A rubber block that holds four cables sits in a slot in a small aluminium flange, and needs something to keep it pressed in. The slot is 26 mm wide and the flange 12 mm thick. The flat beside the slot is 61 mm long in all, centred on it, and carries two M4 threads 37 mm apart, one on each side. Along one long edge of the flat, the flange's wider rim stands up some 28 mm.

Before it is pressed down, the rubber stands 0.6 mm above the flat. Pushing it level takes about 200 N, and it must stay level for years while the cables tug at it. The screws are M4 × 12 with 7 mm heads, and a fitter undoes them whenever the cables are renewed.

The place is on the back of a robot's elbow, with some oil mist. One for each robot, 1,200 a year.

Stiffness decides this piece, not strength. The strap spans 37 mm between its screws, with 200 N spread over the middle 26 mm. In 3 mm steel it bows by about 0.03 mm; 1 mm sheet would bow until about half of the 0.6 mm squeeze was lost. Stress at 3 mm is only about 70 MPa.

So it is a flat strip of S355 sheet, 3.04 mm thick, laser-cut with its two holes in one pass. It needs no bend and no machining. Zinc plating keeps rust off the cut edges.

It is 48 mm long, which leaves 5.5 mm from each hole's centre to the end, and 11 mm wide, so it stays inside the 12 mm flange. The holes are 4.5 mm for the M4 screws. Corners are rounded to 3 mm, as cables and hands pass close by.

The model, in build123d:

```python
"""Cable strap."""

from dataclasses import dataclass
from math import atan2, degrees, hypot, radians, sin, tan
from build123d import *

X, Y, Z = Vector(1, 0, 0), Vector(0, 1, 0), Vector(0, 0, 1)
ELBOW_OFFSET = 200
FLOOR_HOLE = 18
GUIDE_HUB_X = (28, 40)
CLAMP_ANGLE = 15
CLAMP_FLAT = 33
RETAINER_D = 33
FINE_PITCH = 1
THICK = 3.04
PITCH = {3: 0.5, 4: 0.7, 5: 0.8, 6: 1, 8: 1.25, 10: 1.5, 12: 1.75, 16: 2, RETAINER_D: FINE_PITCH}
CLEARANCE = {3: 3.4, 4: 4.5, 5: 5.5, 6: 6.6, 8: 9, 10: 11, 16: FLOOR_HOLE}
HEAD = {3: 5.5, 4: 7, 5: 8.5, 6: 10, 8: 13, 10: 16, 16: 24}


def frame(point, way, side=None):
    """A work plane at a point, with its normal along way."""
    return Plane(origin=point, z_dir=way, x_dir=side or (Z if abs(Vector(way).X) > 0.99 else X))


def put(point, way, spin=0):
    return frame(point, way).location * Rot(0, 0, spin)


def point_in(place, point):
    return (place * Pos(Vector(point))).position


def way_in(place, way):
    return point_in(place, way) - place.position


@dataclass(frozen=True)
class Cut:
    """A machined feature, entered against way. Holes start at their spots; a face lies at its spot, and depth is cleared above it."""
    name: str
    kind: str
    way: Vector
    spots: list
    d: float = 0
    depth: float = 0
    corners: list = None
    side: Vector = None
    lead: float = 0
    island: float = 0


def bored(name, way, spots, d, depth):
    return Cut(name, "bore", way, [Vector(s) for s in spots], d, depth)


def drilled(name, way, spots, d, depth):
    return Cut(name, "drill", way, [Vector(s) for s in spots], d, depth)


def tapped(name, way, spots, m, depth):
    return Cut(name, "tap", way, [Vector(s) for s in spots], m, depth)


@dataclass(frozen=True)
class Screws:
    """A set of ISO 4762 screws on one link: heads on their seats, toward way; grip is the thickness they clamp."""
    name: str
    link: str
    m: int
    length: int
    way: Vector
    seats: list
    grip: float

    def at(self, height):
        return [Vector(s) + self.way * height for s in self.seats]

    def holes(self, sunk=0, start=0, end=None):
        through = drilled(self.name, self.way, self.at(-start), CLEARANCE[self.m], (end or self.grip) - start + 0.5)
        return [bored(self.name, self.way, self.at(sunk), HEAD[self.m] + (0.5 if self.m < 5 else 1), sunk), through] if sunk else [through]

    def threads(self, depth=None):
        return tapped(self.name, self.way, self.at(-self.grip), self.m, depth or self.length - self.grip + 1.5 * PITCH[self.m])


@dataclass(frozen=True)
class Panel:
    """A flat of a sheet piece. Folds are (from, to, angle, next panel), with this panel to the right of the edge."""
    corners: list
    holes: list = ()
    windows: list = ()
    folds: list = ()


def rect(u0, u1, v0, v1, r=0):
    return [(u0, v0, r), (u1, v0, r), (u1, v1, r), (u0, v1, r)]


def centred(at, w, h, r=0):
    return rect(at[0] - w / 2, at[0] + w / 2, at[1] - h / 2, at[1] + h / 2, r)


def rounded(corners):
    """Start, middle and end of the arc at each corner (u, v, radius)."""
    points, arcs = [Vector(c[0], c[1]) for c in corners], []
    for k, corner in enumerate(corners):
        here, radius = points[k], corner[2] if len(corner) > 2 else 0
        back, on = (points[k - 1] - here).normalized(), (points[(k + 1) % len(points)] - here).normalized()
        if not radius:
            arcs.append((here, None, here))
            continue
        half = radians(back.get_angle(on)) / 2
        arcs.append((here + back * (radius / tan(half)), here + (back + on).normalized() * (radius / sin(half) - radius),
                     here + on * (radius / tan(half))))
    return arcs


def outline(corners, plane=Plane.XY):
    arcs = rounded(corners)
    with BuildSketch(plane) as sketch:
        with BuildLine():
            for (start, middle, end), following in zip(arcs, arcs[1:] + arcs[:1]):
                if middle is not None:
                    ThreePointArc(start, middle, end)
                Line(end, following[0])
        make_face()
    return sketch.sketch


def fold_edge(start, end):
    return Pos(*start) * Rot(0, 0, degrees(atan2(end[1] - start[1], end[0] - start[0])))


def bend_centre(angle, t):
    return 2 * t if angle > 0 else -t


def flange_place(panel, t, k, *further):
    """Where the flat beyond the k-th fold lies, or a flat further on."""
    start, end, angle, flange = panel.folds[k]
    place = fold_edge(start, end) * Pos(0, 0, bend_centre(angle, t)) * Rot(angle, 0, 0) * Pos(0, 0, -bend_centre(angle, t))
    return place * flange_place(flange, t, *further) if further else place


def folded(panel, t, place=Location()):
    """A sheet piece of thickness t, bent to an inside radius of t."""
    with BuildPart() as sheet:
        with BuildSketch(Plane(place)):
            add(outline(panel.corners))
            for u, v, d in panel.holes:
                with Locations((u, v)):
                    Circle(d / 2, mode=Mode.SUBTRACT)
            for window in panel.windows:
                add(outline(window), mode=Mode.SUBTRACT)
        extrude(amount=t, dir=way_in(place, Z))
        for k, (start, end, angle, flange) in enumerate(panel.folds):
            edge, centre = place * fold_edge(start, end), bend_centre(angle, t)
            strip = outline(rect(0, hypot(end[0] - start[0], end[1] - start[1]), 0, t), Plane(edge * Plane.XZ.location))
            revolve(strip, Axis(point_in(edge, Z * centre), way_in(edge, X * angle)), abs(angle))
            add(folded(flange, t, place * flange_place(panel, t, k)))
    return sheet.part


def on_j4(x):
    return Vector(x, 0, ELBOW_OFFSET)


SIDES = (-1, 1)
GUIDE = put(on_j4(0), X, CLAMP_ANGLE - 90)  # x points to the cables' clamp
CLAMP_X = sum(GUIDE_HUB_X) / 2
STRAP_PLACE = GUIDE * frame((CLAMP_FLAT, 0, CLAMP_X), X, Y).location
STRAP_SCREWS = Screws("cable strap screws", "elbow", 4, 12, way_in(STRAP_PLACE, Z), [point_in(STRAP_PLACE, (i * 18.5, 0, THICK)) for i in SIDES],
                      THICK)


def screw_holes(place, screws):
    return [(*tuple(point_in(place.inverse(), s))[:2], CLEARANCE[screws.m]) for s in screws.seats]


CABLE_STRAP = Panel(centred((0, 0), 48, 11, 3), screw_holes(STRAP_PLACE, STRAP_SCREWS))
panel = CABLE_STRAP
t = THICK
place = Location()

with BuildPart() as sheet:
    with BuildSketch(Plane(place)):
        add(outline(panel.corners))
        for u, v, d in panel.holes:
            with Locations((u, v)):
                Circle(d / 2, mode=Mode.SUBTRACT)
        for window in panel.windows:
            add(outline(window), mode=Mode.SUBTRACT)
    extrude(amount=t, dir=way_in(place, Z))
    for k, (start, end, angle, flange) in enumerate(panel.folds):
        edge, centre = place * fold_edge(start, end), bend_centre(angle, t)
        strip = outline(rect(0, hypot(end[0] - start[0], end[1] - start[1]), 0, t), Plane(edge * Plane.XZ.location))
        revolve(strip, Axis(point_in(edge, Z * centre), way_in(edge, X * angle)), abs(angle))
        add(folded(flange, t, place * flange_place(panel, t, k)))

result = sheet.part
```
